This part closes the top of a waterproof steering servo, carries it in its mount and holds the upper ends of the gear axes. With z from the servo's underside and x from mid-length, it meets a 36 x 15 mm case at z = 16, round a 33.7 x 12.7 mm lip with a 0.5 x 1 mm gasket; four 1.6 mm thread-forming screws on 30.2 x 9.2 mm rise to z = 23; the mount lies at z = 19.1, with 4 mm holes wanted on 43 x 7.6 mm. At x = -6.4 it takes a 6 x 10 x 2.5 mm bearing from z = 24.35, a 9.85 mm dished washer, a 6 x 1 mm O-ring and a turning 6 mm journal, and at x = 2 and 8.3 two 1.18 mm pins ending near z = 26.3; inside it turn gears up to 12.4 mm across, which reach z = 24.15 and can lift by 0.2 mm, and a 7 x 11.2 x 0.2 mm label is sunk in its top at x = 7.3; the bearing pushes sideways with up to 60 N, it must survive 1 m of water, and we make 30,000 a year.

One piece has to align a bearing, a seal and two pins, and stay tight. At 30,000 a year that is a moulding, in PA6-GF30 for stiffness, with 1.1 mm walls, parted under the tabs and drafted so that it needs no slides.

Bearing seat, O-ring gland and shaft hole step inwards from below, so one core forms them on one axis. The seat is 9.94 mm, and with a tolerance of 0.05 mm it still grips the 10 mm bearing. The gland is 7.65 mm, which squeezes the 1 mm ring by 17%. A 7 mm web ties the bearing's boss into both side walls against the 60 N.

The pin and screw holes are blind, so they cannot leak. The screws form their thread in 1.4 mm pilots. A 0.9 mm rib joins the two pin bosses to the bearing's boss. The tabs are 1.9 mm thick with 0.3 mm root fillets, and their holes open outwards through 2.6 mm slots.

The part in build123d (millimetres):

```python
"""Gear cover."""

from typing import NamedTuple
from build123d import *

LENGTH = 36
WIDTH = 15
COVER_R = 0.9
TOP_SEAM = 16
DRAFT, COVER_DRAFT = 0.6, 1
EDGE_R, SOFT_R = 0.3, 0.15
TAB_SPAN, TAB_WIDTH, TAB_Z, TAB_T = 49, 14.8, 19.1, 1.9
MOUNT_X, MOUNT_Y, MOUNT_D, MOUNT_SLOT = 43, 7.6, 4, 2.6  # the panel's opening is 38 x 15.5, so that the lead's sleeve tilts in from above
SHOULDER_X, SHOULDER_Z, END_Z = 9.6, 27.6, 24.5
CROWN_W, CROWN_Z = 13, 28
CROWN_TOP = (-14, 14.4)  # the crown's two ends along x, at its top
CROWN_FOOT = (-16, 17.4)  # and at END_Z
FIELD_END, FIELD_Z = 11.7, 28.4  # raised field, round about the boss and square beyond the label
BOSS_D, BOSS_Z = 12.3, 28.9
LABEL_X, RECESS_L, RECESS_W, RECESS_DEPTH = 7.3, 7.8, 12, 0.3
WALL = 1.1
RIB_T = 0.9
LEAD_IN = 0.3
ROOM_L, ROOM_W, ROOM_R = LENGTH - 2 * WALL, WIDTH - 2 * WALL, 1.2
LIP_H = 1.3
LIP_PLAY = 0.05
LIP_L, LIP_W, LIP_R = ROOM_L - 2 * LIP_PLAY, ROOM_W - 2 * LIP_PLAY, ROOM_R - LIP_PLAY
GLAND_W = 0.72
GLAND_H = 0.74
DECK_TOP = TOP_SEAM
SCREW_X, SCREW_Y = 30.2, 9.2
SCREW_HOLE, PILOT_D, PILOT_TOP, POST_R = 1.8, 1.4, 23.8, 1.75


class Gear(NamedTuple):
    module: float
    teeth: int
    shift: float
    backlash: float

    @property
    def tip_r(self):
        return self.module * (self.teeth / 2 + 1 + self.shift)

    @property
    def root_r(self):
        return self.module * (self.teeth / 2 - 1.25 + self.shift)


def stage(module, pinion, wheel, shift, backlash):
    """A pinion, its wheel and their centre distance; the wheel's teeth give the backlash."""
    return Gear(module, pinion, shift, 0), Gear(module, wheel, -shift, backlash), module * (pinion + wheel) / 2


PINION_1, WHEEL_2, CENTRES_2 = stage(0.3, 9, 33, 0.45, 0.04)  # 0.3 is the finest hob
PINION_3, WHEEL_4, CENTRES_4 = stage(0.4, 12, 30, 0.5, 0.04)
OUTPUT_X = -6.4
CENTRE_X = OUTPUT_X + CENTRES_4
SECOND_X = CENTRE_X + CENTRES_2
GEAR_GAP = 0.2
BREAK = 0.1
END_FLOAT, LEVEL_GAP = 0.2, 0.35
THRUST_H = 0.2
TOP_THRUST_H = 0.1
WHEEL_1_T, WHEEL_2_T, WHEEL_3_T, WHEEL_4_T = 1, 1.2, 1.8, 2.8
WHEEL_1_Z = DECK_TOP + THRUST_H
WHEEL_2_Z = WHEEL_1_Z + WHEEL_1_T + LEVEL_GAP
WHEEL_4_Z = WHEEL_2_Z + WHEEL_2_T + LEVEL_GAP
WHEEL_3_Z = WHEEL_4_Z + WHEEL_4_T + LEVEL_GAP
GEARS_TOP = WHEEL_3_Z + WHEEL_3_T + TOP_THRUST_H
PIN_BOSS_Z = GEARS_TOP + END_FLOAT
PIN_D = 1.18
PIN_BOSS_D = 2.8
CENTRE_PIN_Z, CENTRE_PIN_L, SECOND_PIN_Z, SECOND_PIN_L = 14.2, 12, 18.3, 8
SPLINE_TOP = 32
SHAFT_HOLE = 6.15
TOP_BEARING, TOP_BEARING_Z = (6, 10, 2.5), PIN_BOSS_Z  # MR106, which passes over the spline
TOP_SEAT = TOP_BEARING[1] - 0.06
SEAT_WALL = 1.1
SEAT_WEB = 7
WASHER_T = 0.15
DISH_H = 0.15
WASHER_Z = TOP_BEARING_Z + TOP_BEARING[2]
SHAFT_GLAND_D = 7.65
SHAFT_GLAND_H = 1.15
SHAFT_GLAND_TOP = WASHER_Z + WASHER_T + DISH_H + SHAFT_GLAND_H
UP = (Align.CENTER, Align.CENTER, Align.MIN)


def level(z):
    return Plane.XY.offset(z)


def turned(profile):
    """The half section of a round piece, from (radius, z) points."""
    with BuildSketch(Plane.XZ) as half:
        Polygon(*profile, align=None)
    return half.sketch


def screw_places():
    return GridLocations(SCREW_X, SCREW_Y, 2, 2)


def corner_posts(z):
    """The four screw posts at height z, each run into its corner of the room."""
    with BuildSketch(level(z)) as posts:
        with GridLocations(SCREW_X + 2 * POST_R, SCREW_Y + 2 * POST_R, 2, 2):
            RectangleRounded(4 * POST_R, 4 * POST_R, POST_R)
    return posts.sketch


def gland(z):
    """The rebate behind a skirt, in which a seam gasket lies."""
    with BuildSketch(level(z)) as rebate:
        RectangleRounded(LIP_L + 2 * GLAND_W, LIP_W + 2 * GLAND_W, LIP_R + GLAND_W)
    return rebate.sketch


def shoulder_cut(inset=0):
    """All that lies above the cover's shoulders, seen from the side."""
    slope = (SHOULDER_Z - END_Z) / (LENGTH / 2 - SHOULDER_X)
    low, high = SHOULDER_Z - inset - slope * (LENGTH / 2 + 1 - SHOULDER_X), SHOULDER_Z - inset
    with BuildSketch(Plane.XZ) as above:
        Polygon((-LENGTH / 2 - 1, low), (-SHOULDER_X, high), (SHOULDER_X, high), (LENGTH / 2 + 1, low), (LENGTH / 2 + 1, SPLINE_TOP), (-LENGTH / 2 - 1, SPLINE_TOP), align=None)
    return above.sketch


def shoulder_edges(part):
    """The rim of the shoulders, without the two creases across them."""
    return [e for e in part.edges() if e.bounding_box().min.Z > TAB_Z + TAB_T and abs(abs(e.center().X) - SHOULDER_X) > BREAK]


def crown(inset=0):
    """The cover's raised top, seen from the side."""
    with BuildSketch(Plane.XZ) as side:
        Polygon((CROWN_FOOT[0] + 2 * inset, END_Z - inset / 2), (CROWN_FOOT[1] - 2 * inset, END_Z - inset / 2), (CROWN_TOP[1] - inset / 2, CROWN_Z - inset), (CROWN_TOP[0] + inset, CROWN_Z - inset), align=None)
    return side.sketch


post_z, boss_r = TOP_SEAM + LIP_H, TOP_BEARING[1] / 2 + SEAT_WALL
with BuildPart() as room:
    with BuildSketch(level(TOP_SEAM)):
        RectangleRounded(ROOM_L, ROOM_W, ROOM_R)
    extrude(amount=CROWN_Z - TOP_SEAM, taper=DRAFT)
    extrude(shoulder_cut(WALL), WIDTH, both=True, mode=Mode.SUBTRACT)
    fillet(shoulder_edges(room), EDGE_R)
    extrude(crown(WALL), CROWN_W / 2 - WALL, both=True)
    extrude(corner_posts(post_z), CROWN_Z - post_z, taper=-COVER_DRAFT, mode=Mode.SUBTRACT)
    # bosses for the output bearing, run into both walls, and for the two gear pins
    with BuildSketch(level(PIN_BOSS_Z)):
        with Locations((OUTPUT_X, 0)):
            Circle(boss_r)
            Rectangle(SEAT_WEB, WIDTH)
        with Locations((CENTRE_X, 0), (SECOND_X, 0)):
            Circle(PIN_BOSS_D / 2)
        with Locations((OUTPUT_X, 0)):
            Rectangle(SECOND_X - OUTPUT_X, RIB_T, align=(Align.MIN, Align.CENTER))
    extrude(amount=CROWN_Z - PIN_BOSS_Z, mode=Mode.SUBTRACT)
with BuildPart() as top:  # crown, raised field with the label's recess, and output boss
    extrude(crown(), CROWN_W / 2, both=True)
    fillet(top.edges().filter_by(Axis.Y).group_by(Axis.Z)[-1], 2 * EDGE_R)
    with BuildSketch(level(CROWN_Z)):
        with Locations((OUTPUT_X, 0)):
            Rectangle(FIELD_END - OUTPUT_X, CROWN_W, align=(Align.MIN, Align.CENTER))
            Circle(CROWN_W / 2)
    extrude(amount=FIELD_Z - CROWN_Z)
    fillet(top.edges().group_by(Axis.Z)[-1], SOFT_R)
    with Locations((OUTPUT_X, 0, FIELD_Z)):
        Cylinder(BOSS_D / 2, BOSS_Z - FIELD_Z, align=UP)
    fillet(top.edges().sort_by(Axis.Z)[-1], SOFT_R)
    with Locations((LABEL_X, 0, FIELD_Z - RECESS_DEPTH)):
        Box(RECESS_L, RECESS_W, RECESS_DEPTH, align=UP, mode=Mode.SUBTRACT)
with BuildSketch(level(TAB_Z)) as waist:
    RectangleRounded(LENGTH, WIDTH, COVER_R)
with BuildPart() as tabs:  # mounting tabs with four open holes, blended into the end walls
    with Locations((0, 0, TAB_Z)):
        Box(TAB_SPAN, WIDTH + 2 * WALL, TAB_T, align=UP)
    extrude(waist.sketch, TAB_T + 2 * EDGE_R, taper=COVER_DRAFT)
    fillet(tabs.faces().filter_by(Plane.XY).sort_by(Axis.Z)[1].inner_wires()[0].edges(), EDGE_R)
    with BuildSketch(level(TAB_Z)) as plan:
        Rectangle(TAB_SPAN, TAB_WIDTH)
        with GridLocations(MOUNT_X, MOUNT_Y, 2, 2):
            Circle(MOUNT_D / 2, mode=Mode.SUBTRACT)
        with GridLocations(TAB_SPAN, MOUNT_Y, 2, 2):
            Rectangle(TAB_SPAN - MOUNT_X, MOUNT_SLOT, mode=Mode.SUBTRACT)
        fillet(plan.vertices(), EDGE_R)
    extrude(amount=TAB_T + EDGE_R, mode=Mode.INTERSECT)
with BuildPart() as cover:
    extrude(waist.sketch, CROWN_Z - TAB_Z, taper=COVER_DRAFT)
    extrude(shoulder_cut(), WIDTH, both=True, mode=Mode.SUBTRACT)
    fillet(shoulder_edges(cover), EDGE_R)
    extrude(waist.sketch, TOP_SEAM - TAB_Z, taper=DRAFT)
    add([top.part, tabs.part])
    add(room.part, mode=Mode.SUBTRACT)
    extrude(gland(TOP_SEAM), GLAND_H, mode=Mode.SUBTRACT)
    # press seat for the bearing and its washer, O-ring gland with its lead-in, and shaft hole
    seat_r, seat_top, gland_r = TOP_SEAT / 2, WASHER_Z + WASHER_T, SHAFT_GLAND_D / 2
    bore = turned([(0, TOP_BEARING_Z), (seat_r + BREAK, TOP_BEARING_Z), (seat_r, TOP_BEARING_Z + LEAD_IN), (seat_r, seat_top), (gland_r + GEAR_GAP, seat_top),
                   (gland_r, seat_top + LEAD_IN), (gland_r, SHAFT_GLAND_TOP), (SHAFT_HOLE / 2, SHAFT_GLAND_TOP), (SHAFT_HOLE / 2, BOSS_Z), (0, BOSS_Z)])
    revolve(bore.moved(Location((OUTPUT_X, 0))), Axis((OUTPUT_X, 0, 0), (0, 0, 1)), mode=Mode.SUBTRACT)
    # blind holes for the gear pins and the screws
    for x, pin_top in ((CENTRE_X, CENTRE_PIN_Z + CENTRE_PIN_L), (SECOND_X, SECOND_PIN_Z + SECOND_PIN_L)):
        with Locations(Location((x, 0, PIN_BOSS_Z), (180, 0, 0))):
            CounterSinkHole(PIN_D / 2, PIN_D / 2 + LEAD_IN / 2, pin_top + END_FLOAT - PIN_BOSS_Z, 60)
    with Locations(Location((0, 0, post_z), (180, 0, 0))), screw_places():
        CounterSinkHole(PILOT_D / 2, SCREW_HOLE / 2, PILOT_TOP - post_z, 60)

result = cover.part
```
